Silvered plug-in jaws make poor contact on bare aluminium, so a small part must give them a lasting surface wherever they meet a live bar. The bar is aluminium, 3.2 mm thick and 9 mm high, with its top corners rounded to 1 mm; the jaws want 4.2 mm over both faces and are up to 18 mm long. As the bar warms, it carries the part up to 2.5 mm either way under them. Guide ribs stand beside the bar up to 3.3 mm above its foot, and the part must slide clear above them. It passes up to 63 A into the bar for decades. With 32 in each trunking length, the yearly need is 960,000.

At nearly a million a year, this has to be a strip part without scrap: sheared from slit coil and folded over a mandrel on a multi-slide.

The strip is a laminate, 0.5 mm thick. Aluminium 1350 lies against the bar, so the weld joins aluminium to aluminium. The copper face, silvered, lies outside where the jaws rub. Two thicknesses and the 3.2 mm bar make the 4.2 mm that the jaws need.

The inside bend radius is 1 mm, like the bar's corners, so the saddle sits down on the top edge. Its legs run 4.3 mm straight below the bends and end 3.7 mm above the bar's foot, 0.4 mm clear of the guide ribs.

Length follows from the movement: 18 mm of jaw and 2.5 mm each way make 23 mm, and the saddle is 24 mm long.

CAD program (build123d, mm):

```python
"""Rider: the saddle on the bar. z = 0 is the trunking's front face, 16.2 mm above the bar's foot."""

from build123d import *

DEPTH = 27.5
LIP = 9
SHEET = 0.8
BACK = LIP - DEPTH
THIN = 1.5
BAR_T = 3.2
BAR_H = 9
BAR_R = 1
RIDER_LENGTH = 24
RIDER_T = 0.5
RIDER_LEG = 4.3
BAR_FOOT = BACK + SHEET + THIN
BAR_TOP = BAR_FOOT + BAR_H
RIDER = (RIDER_T, BAR_TOP, [(BAR_T / 2 - BAR_R, -90, BAR_R)], RIDER_LEG)


def bent_section(t, z, folds, leg):
    """Section of a strip that is folded alike on both sides of y = 0."""
    with BuildSketch(Plane.YZ) as section:
        with BuildLine():
            tips = []
            for rise in (0, t):
                at, way = Vector(0, z + rise), Vector(1, 0)
                for flat, angle, radius in folds:
                    Line(at, at + way * flat)
                    arc = JernArc(at + way * flat, way, radius + (t - rise if angle > 0 else rise), angle)
                    at, way = arc @ 1, arc % 1
                tips.append(Line(at, at + way * leg) @ 1)
            Line(*tips)
            mirror(about=Plane.YZ)
        make_face()
    return section.sketch


with BuildPart() as rider:
    extrude(bent_section(*RIDER), RIDER_LENGTH / 2, both=True)

result = rider.part
```
